Design the outer cover of a bench machine's base; its top is the deck that carries everything above. Datum: middle of the deck's top face, x right, y back, z up.

- Column housing at the origin: spigot Ø71, four M5 screws on radius 40 at 45°. A separate beam under the deck takes its bending.
- Five jar trays, 102 square, on radius 130 at -30°, 30°, 90°, 150° and 210°. Nothing may leak through under them.
- Dryer at (0, -130): air pipe Ø41.3, four Ø7.1 standoffs on radius 37, four blind fan nuts for Ø6.4 holes at ±25.
- The electrics sit on a chassis 369 wide that slides in from the front. Its underside is at z = -100.5 and its rear face at y = 193. Four M5 foot screws at (±168, ±181) clamp it.
- A mains cord plugs in from behind at x = -125, z = -60, and must stay out of drips.
- Welded M4 studs spare the deck further holes. On top, each tray has two, 28 to the left and right of its middle. Underneath are four for the beam at (±150, ±54), one for a cord clip at (55, -97), and one at (-75, -92) that earths the cover.

Solvent runs over the edges. Stay within 420 × 450. We build 200 a year.

At 200 a year a press tool does not pay, so the cover is laser-cut from 1.52 mm DC01 steel, folded, and powder coated. The 16 studs are bought parts and not in the program; they are welded on before coating, and masked for it.

Deck, both sides and two 30 mm bottom flanges fold from one blank, with the rear wall as a further flap. The chassis slides in on the flanges, and the foot screws pass through them. Without the flap over the cord it measures 376 × 400 × 102, which leaves 2 mm beside the chassis on each side.

The deck is pierced only for the column, the air pipe, and the screws, nuts and standoffs around them. The areas under the jars stay whole. The housing's hole is 71.2 and the air pipe's 41.5, so both parts drop in and can be sealed.

The rear wall has a window 60 wide and 54 high for the cord. Above it a 25 mm flap is bent out and slopes 20° down, so what runs down the wall drips clear of the inlet. A plain flap still drips on the plug: it ends 22 mm behind the wall, and a moulded plug stands out some 35 mm. So an 8 mm edge is turned up along the flap's end, a gutter that sheds to both sides, 28 mm from the cord's middle. With it the cover is 425 mm deep. The rear wall stands between the side walls, and small notches at the two top corners let it fold in. Left open, these 3 mm notches and the 1.5 mm slits below them let solvent from the deck's rear corners into the base. So both corners are welded shut with filler, from the deck to the rear wall's foot, and dressed before coating.

CAD program (FreeCAD, mm):

```python
"""Base cover."""

import math
import FreeCAD as App
import Part
from FreeCAD import Vector


def polar(radius, angle, centre=(0, 0)):
    return (centre[0] + radius * math.cos(math.radians(angle)), centre[1] + radius * math.sin(math.radians(angle)))


def four(x, y, centre=(0, 0)):
    return [(centre[0] + i * x, centre[1] + j * y) for i in (-1, 1) for j in (-1, 1)]


SHEET = 1.52
CLEAR = {3: 3.4, 4: 4.5, 5: 5.5, 6: 6.6}  # clearance holes
STANDOFF_D = {3: 4.2, 4: 7.1}
BLIND_NUT_HOLE = 6.4
BASE_W = 376
BASE_D = 400
BASE_H = 102
RETURN = 30  # flanges on which the chassis slides in like a drawer
FEET = four(168, 181)
CHASSIS_Z = SHEET - BASE_H
INLET_AT = (-125, -60)
WINDOW_W, WINDOW_SILL, ROOF_Z, ROOF_L, ROOF_ANGLE = 60, -80, -30, 25, 70  # the cord is plugged in through the rear wall, under a flap that is bent out as a roof
ROOF_TIP = polar(ROOF_L, ROOF_ANGLE - 90, (BASE_D / 2 - SHEET, ROOF_Z))
GUTTER_TIP = polar(8, ROOF_ANGLE, ROOF_TIP)  # the flap's end is turned up, so that it sheds to both sides of the plug
REACH = 130
DRYER_AT = (0, -REACH)
DRYER_SCREWS = [polar(37, a) for a in range(0, 360, 90)]
FAN_PITCH = 50
FAN_SCREWS = four(FAN_PITCH / 2, FAN_PITCH / 2)
COLLAR_D = 41.275
HOUSING_SPIGOT = 71
HOUSING_SCREWS = [polar(40, a) for a in range(45, 360, 90)]

XZ = App.Rotation(Vector(1, 0, 0), 90)
YZ = App.Rotation(Vector(1, 1, 1), 120)  # x along y, y along z


def inset(points, by):
    """The same line of corners, moved to its left."""
    along = [(b - a).normalize() for a, b in zip(points, points[1:])]
    left = [Vector(-d.y, d.x, 0) for d in along]
    pairs = zip(left[:1] + left, left + left[-1:])
    return [p + (m + n) * (by / (1 + m.dot(n))) for p, (m, n) in zip(points, pairs)]


def rounded(points, radius):
    """Edges of a line of corners, each corner rounded."""
    edges = []
    start = points[0]
    for before, corner, after in zip(points, points[1:], points[2:]):
        a = (corner - before).normalize()
        b = (after - corner).normalize()
        half = a.getAngle(b) / 2
        p = corner - a * (radius * math.tan(half))
        q = corner + b * (radius * math.tan(half))
        middle = corner + (b - a).normalize() * (radius / math.cos(half) - radius)
        edges.append(Part.LineSegment(start, p).toShape())
        edges.append(Part.Arc(p, middle, q).toShape())
        start = q
    edges.append(Part.LineSegment(start, points[-1]).toShape())
    return edges


def folded(rotation, t, reach, *corners, offset=0):
    """Folded sheet, reach wide to each side: its outer face turns left at the corners."""
    outer = [Vector(a, b, 0) for a, b in corners]
    inner = inset(outer, t)
    edges = rounded(outer, 2 * t)
    edges.append(Part.LineSegment(outer[-1], inner[-1]).toShape())
    edges += rounded(inner[::-1], t)
    edges.append(Part.LineSegment(inner[0], outer[0]).toShape())
    section = Part.Face(Part.Wire(edges))
    section.translate(Vector(0, 0, offset - reach))
    sheet = section.extrude(Vector(0, 0, 2 * reach))
    return sheet.transformed(App.Placement(Vector(0, 0, 0), rotation).toMatrix())


def block(x0, x1, y0, y1, z0, z1):
    return Part.makeBox(abs(x1 - x0), abs(y1 - y0), abs(z1 - z0), Vector(min(x0, x1), min(y0, y1), min(z0, z1)))


def holes(d, places, z=0, reach=5):
    """Holes through a sheet that lies within reach of the height z."""
    return [Part.makeCylinder(d / 2, 2 * reach, Vector(a, b, z - reach)) for a, b in places]


x, y, bend = BASE_W / 2, BASE_D / 2, 2 * SHEET
cover = folded(XZ, SHEET, y, (x - RETURN, -BASE_H), (x, -BASE_H), (x, 0), (-x, 0), (-x, -BASE_H), (RETURN - x, -BASE_H))
cover = cover.cut(block(-x, x, y - bend, y, -bend - 0.5, 0))
cover = cover.fuse(folded(YZ, SHEET, x - bend, (y, CHASSIS_Z + 0.5), (y, 0), (y - 20, 0))).removeSplitter()  # rear wall
for side in (-1, 1):  # weld filler in the rear corners: the slit, and the notch above it, where it is drawn 1 under flush
    cover = cover.fuse(block(side * (x - bend), side * (x - 1), y - SHEET, y, CHASSIS_Z + 0.5, -bend)).removeSplitter()
    cover = cover.fuse(block(side * (x - bend), side * (x - 1), y - bend, y - 1, -bend - 0.5, -1)).removeSplitter()

cover = cover.cut(
    holes(HOUSING_SPIGOT + 0.2, [(0, 0)])
    + holes(CLEAR[5], HOUSING_SCREWS)
    + holes(BLIND_NUT_HOLE, [(a, b - REACH) for a, b in FAN_SCREWS])
    + holes(COLLAR_D + 0.2, [DRYER_AT])
    + holes(STANDOFF_D[4], [(a, b - REACH) for a, b in DRYER_SCREWS])
    + holes(CLEAR[5], FEET, -BASE_H)
)

window = block(INLET_AT[0] - WINDOW_W / 2, INLET_AT[0] + WINDOW_W / 2, y - SHEET, y, WINDOW_SILL, ROOF_Z + bend + 1)
window = window.makeFillet(0.7, [e for e in window.Edges if abs(e.Length - SHEET) < 1e-6])
cover = cover.cut(window)
roof = folded(YZ, SHEET, WINDOW_W / 2 - SHEET, (y - SHEET, ROOF_Z + 8), (y - SHEET, ROOF_Z), ROOF_TIP, GUTTER_TIP, offset=INLET_AT[0])
cover = cover.fuse(roof).removeSplitter()

result = cover
Part.show(result)
```
